- Job: fixes a swivel caster under a flat steel frame and holds its kingpin upright.
- Datum: the swivel axis and the face against the frame.
- Frame bolts: M10, heads below on 20 mm washers. Four stand 82 to 88 mm apart lengthwise and 52 mm across; two more are 91 mm apart on the long centre line.
- Kingpin: head 20 mm across and 3.6 mm high, which must stay below the frame face. Under it is a neck 12.2 mm square, 3.8 mm long, with 3 mm corner radii. The pin must not turn.
- Ball cup below: presses on a flat ring from 47 to 55 mm diameter. Inside that, the cup is hollow, 5 mm deep over its middle 22 mm.
- Load at rest: the cup pushes up with 3,700 N, mostly on one side; the pin pulls down with 1,700 N and bends with 18 N m. Kerb knocks add short peaks.
- Area: at most 125 × 85 mm.
- Workshop floor, oil and swarf; 50,000 a year.

The pin's head must vanish below the frame, yet the cup needs a flat seat. A round dish does both. It sinks 4.2 mm, so the 3.6 mm head lies 0.6 mm under the face, and it ends at 42 mm diameter, inside the cup's seat. Its floor stays 0.8 mm clear of the cup's.

The plate is 4 mm S355 cold-forming strip, 110 × 76 mm, blanked, pressed, pierced and painted. Sloping walls and 4 mm inside bends let the dish form without tearing.

The square hole is 12.5 mm, 0.3 mm over the neck, and keys the pin without another piece. Its corners are the weak point: a hard kerb may make them yield locally, which needs a test.

Slots of 14.5 × 11 mm take M10 bolts from 80.5 to 89.5 mm apart. The two end holes are 11 mm and leave 4 mm to the plate's edge.

The part in OpenSCAD (millimetres):

```openscad
// Top plate. Z = 0 is its flat underside around the dish; the face against the frame is at Z = 4, and the swivel axis is Z.

$fn = 96;

plate_l = 110;
plate_w = 76;
plate_corner_r = 7;
plate_t = 4;
mount_d = 11;
slot_l = 14.5;
slot_pitch_x = 85;
slot_pitch_y = 52;
end_hole_pitch = 91;
dish_floor_d = 21;  // sinks the kingpin's head
dish_d = 42;
dish_depth = 4.2;
dish_bend_r = 4;
neck_hole_af = 12.5;
neck_r = 3;

// The dish's flank runs tangent to the bends at its floor and its rim
floor_r = dish_floor_d / 2;
rim_r = dish_d / 2;
sheet_r = (plate_l + plate_w) / 2;
outer_bend = dish_bend_r + plate_t;
run = rim_r - floor_r;
flank = sqrt(pow(run, 2) + pow(dish_depth, 2) - 2 * (outer_bend + dish_bend_r) * dish_depth);
slope = 2 * atan2(dish_depth, run + flank);

cut_h = plate_t + dish_depth;
bend_steps = 10;

function arc(center, r, from, to) = [
    for (i = [0 : bend_steps])
        let (a = from + (to - from) * i / bend_steps)
        center + r * [cos(a), sin(a)]
];

module sheet() {
    floor_center = [floor_r, outer_bend - dish_depth];
    rim_center = [rim_r, -dish_bend_r];

    rotate_extrude()
        polygon(concat(
            [[0, -dish_depth]],
            arc(floor_center, outer_bend, -90, slope - 90),
            arc(rim_center, dish_bend_r, 90 + slope, 90),
            [[sheet_r, 0], [sheet_r, plate_t]],
            arc(rim_center, outer_bend, 90, 90 + slope),
            arc(floor_center, dish_bend_r, slope - 90, -90),
            [[0, plate_t - dish_depth]]
        ));
}

module rounded_rect(size, r) {
    offset(r = r)
        offset(delta = -r)
            square(size, center = true);
}

module outline() {
    rounded_rect([plate_l, plate_w], plate_corner_r);
}

module slots() {
    for (x = [-1, 1], y = [-1, 1])
        translate([x * slot_pitch_x / 2, y * slot_pitch_y / 2])
            hull()
                for (end = [-1, 1])
                    translate([end * (slot_l - mount_d) / 2, 0])
                        circle(d = mount_d);
}

module end_holes() {
    for (x = [-1, 1])
        translate([x * end_hole_pitch / 2, 0])
            circle(d = mount_d);
}

module neck_hole() {
    rounded_rect([neck_hole_af, neck_hole_af], neck_r);
}

intersection() {
    sheet();
    linear_extrude(height = 2 * cut_h, center = true)
        difference() {
            outline();
            slots();
            end_holes();
            neck_hole();
        }
}
```
